One of two pivots that let an arm ring tilt in its yoke, this part must hold a 6 × 13 × 5 mm bearing and stop the tilt at 35° one way and 43° the other, against 22 N m. From the tilt axis, the yoke arm is 28 mm wide, ends 14 mm away and has holes for M3 screws 21 and 32 mm away, 7 mm to each side; its inner face is level with the bearing's outer face. The bearing's cover takes M2.5 screws 9.5 mm to each side. Turning with the ring is a 26 × 16 mm block, centred on the axis, its long side along the yoke arm at zero tilt and its top 9 mm inside the yoke's inner face, with the ring's crest 5 mm lower; two plates are needed a year.

The turning block is itself a good stop, so the plate only has to reach down beside it. Two opposite pads, 7.5 mm high, overlap the block's flanks by 3.5 mm and stay 1.5 mm off the ring. Their sides are cut at 35° and 43°, so flat meets flat at either end of travel, on both pads at once.

Each contact runs from 8.5 to 13 mm from the axis. The force is 22 N m / (2 × 10.75 mm) = 1,020 N on 4.5 × 3.5 mm, which is 65 MPa. One pad alone would double this and load the bearing sideways.

The plate is 5 mm thick, the bearing's width, with a round head of 19 mm radius to carry the pads and a 28 mm wide tail under the yoke arm with four M3 threads. Plate and pads are milled from one piece of 6061-T6, so the pads need no screws of their own.

CAD program (CadQuery, mm):

```python
"""Lower yoke plate. z is the tilt axis: z = 0 is the face toward the ring, and the yoke arm lies on the face at z = PLATE and runs toward -x.
The upper plate (with_sensor) carries a sensor instead of the pads."""

import math
import cadquery as cq

J5_RANGE = (-35, 43)
NIP = 0.01
LEAD_IN = 0.3
BEARINGS = {4: (684, 9, 4), 6: (686, 13, 5), 8: (688, 16, 5)}  # ISO 15, by bore: number, outside, width
PLATE = 5  # the plate's thickness
YOKE_W = 28
YOKE_SHORT = 14
YOKE_PLATE_X = (-38, 36)
YOKE_SCREWS = [(x, y) for x in (-32, -21) for y in (-7, 7)]
COVER_SCREWS = 19
TILT_PAD_R, TILT_PAD_FROM, TILT_PAD_H = 19, 8.5, 7.5  # the tilt (J5) ends where the turning block (SADDLE) meets the plate's two pads
SADDLE = (16, 26, 5)


def swung(u, v, angle):
    """A sketch's point, turned about the origin."""
    a = math.radians(angle)
    return u * math.cos(a) - v * math.sin(a), u * math.sin(a) + v * math.cos(a)


part = (
    cq.Workplane("XY", origin=(YOKE_PLATE_X[0], 0, 0))
    .box(-YOKE_PLATE_X[0], YOKE_W, PLATE, centered=(False, True, False))
    .union(cq.Workplane("XY").circle(TILT_PAD_R).extrude(PLATE))
    .edges("|Z")
    .edges(cq.selectors.BoxSelector((-YOKE_SHORT, -YOKE_W, 0), (-YOKE_SHORT / 2, YOKE_W, PLATE)))
    .fillet(5.5)
)

right, left = [
    [swung(way * x, SADDLE[0] / 2, -tilt) for x in (TILT_PAD_FROM, 2 * TILT_PAD_R)]
    for way, tilt in zip((1, -1), J5_RANGE)
]
pad = (
    cq.Workplane("XY")
    .polyline([*right, *reversed(left)])
    .close()
    .extrude(-TILT_PAD_H)
    .intersect(cq.Workplane("XY").circle(TILT_PAD_R).extrude(-TILT_PAD_H))
)
part = part.union(pad).union(pad.rotate((0, 0, 0), (0, 0, 1), 180))

bore = BEARINGS[6][1] - NIP
result = (
    part.faces(">Z")
    .workplane(origin=(0, 0, PLATE))
    .cskHole(bore, bore + 2 * LEAD_IN, 90)
    .faces(">Z")
    .workplane(origin=(0, 0, PLATE))
    .pushPoints(YOKE_SCREWS)
    .hole(3)
    .faces(">Z")
    .workplane(origin=(0, 0, PLATE))
    .pushPoints([(0, COVER_SCREWS / 2), (0, -COVER_SCREWS / 2)])
    .hole(2.5)
)
```
